Soft cassette walls spread when a wafer rotor spins, so uprights back them from outside. Design one upright. Heights are from the base plate's top face, radii from the spin axis.

- Foot: a blind socket 9.6 mm in diameter and 3 mm deep, centred at radius 63.5, 13 degrees off the y axis.
- Cassette wall: a plane at y = 56.25; leave 0.5 to 1.5 mm.
- Head: joins a ring of 164 mm bore and 204 mm outside diameter, underside at 165. The ring should be centred by its uprights before welding.
- The cassette enters through the ring, so nothing may catch it.
- Up to 2,800 rpm, plus 150 N outwards from the wall.
- Welded both ends; DI water and peroxide.
- 800 a year, no dies.

One bent bar can be upright, lead-in and ring seat together. I use 9.525 mm round 316L, which fits the socket and leaves 0.86 mm to the cassette wall.

At 2,800 rpm the 165 mm span pulls with about 513 N. With the wall's 150 N, bending is 663 x 165 / 12 / 84.8 = 107 MPa if the head is stiff and 161 if it hinges, against about 170 beside the welds.

The head bends radially outwards on a 12.7 mm radius, so an entering cassette meets a curve. A straight leg of 19 mm follows, enough for the bender to grip, and ends at radius 95.5, inside the ring's rim.

The top of that leg is milled flat to 6.35 mm, so the ring lies on it over about 13 mm. The step left by the cutter stands at radius 81.85, 0.15 mm inside the ring's bore, and centres the ring for welding. Both ends have 0.5 mm chamfers.

CAD program (OpenSCAD, mm):

```openscad
// Side rod. It stands on the origin, on the floor of its socket: z = 0 is 3 mm below the base plate's top face,
// x = 0 is at radius 63.5, and the leg runs radially outwards along +x.

$fn = 96;

INCH = 25.4;
EDGE = 0.5;  // chamfer on the rod's ends
SOCKET_DEPTH = 3;  // the blind socket places the rod for welding
SPAN = 165;  // from disc to ring
RING_BORE = 164;
ROD_D = 3 / 8 * INCH;
BEND_R = INCH / 2;
SIDE_RADIUS = 63.5;
SIDE_TIP = 95.5;  // radius at which a side rod ends
LAP_T = INCH / 4;  // what is left of a rod under the ring
LAP_RADIUS = RING_BORE / 2 - 0.15;  // the shoulder's corners all but touch the bore
LAP_Z = SOCKET_DEPTH + SPAN;
LEG_Z = LAP_Z - LAP_T + ROD_D / 2;
radius = SIDE_RADIUS;
tip = SIDE_TIP;
eps = 0.01;

// straight length of rod, chamfered at its free end on z = 0
module leg(length) {
    rotate_extrude()
        polygon([
            [0, 0],
            [ROD_D / 2 - EDGE, 0],
            [ROD_D / 2, EDGE],
            [ROD_D / 2, length],
            [0, length]
        ]);
}

module bend() {
    rotate([90, 0, 0])
        rotate([0, 0, 90])
            rotate_extrude(angle = 90)
                translate([BEND_R, 0])
                    circle(d = ROD_D);
}

module bent() {
    leg(LEG_Z - BEND_R + eps);
    translate([BEND_R, 0, LEG_Z - BEND_R])
        bend();
    translate([tip - radius, 0, LEG_Z])
        rotate([0, -90, 0])
            leg(tip - radius - BEND_R + eps);
}

difference() {
    bent();
    translate([LAP_RADIUS - radius, -ROD_D / 2 - eps, LAP_Z])
        cube([tip - LAP_RADIUS + eps, ROD_D + 2 * eps, ROD_D]);
}
```
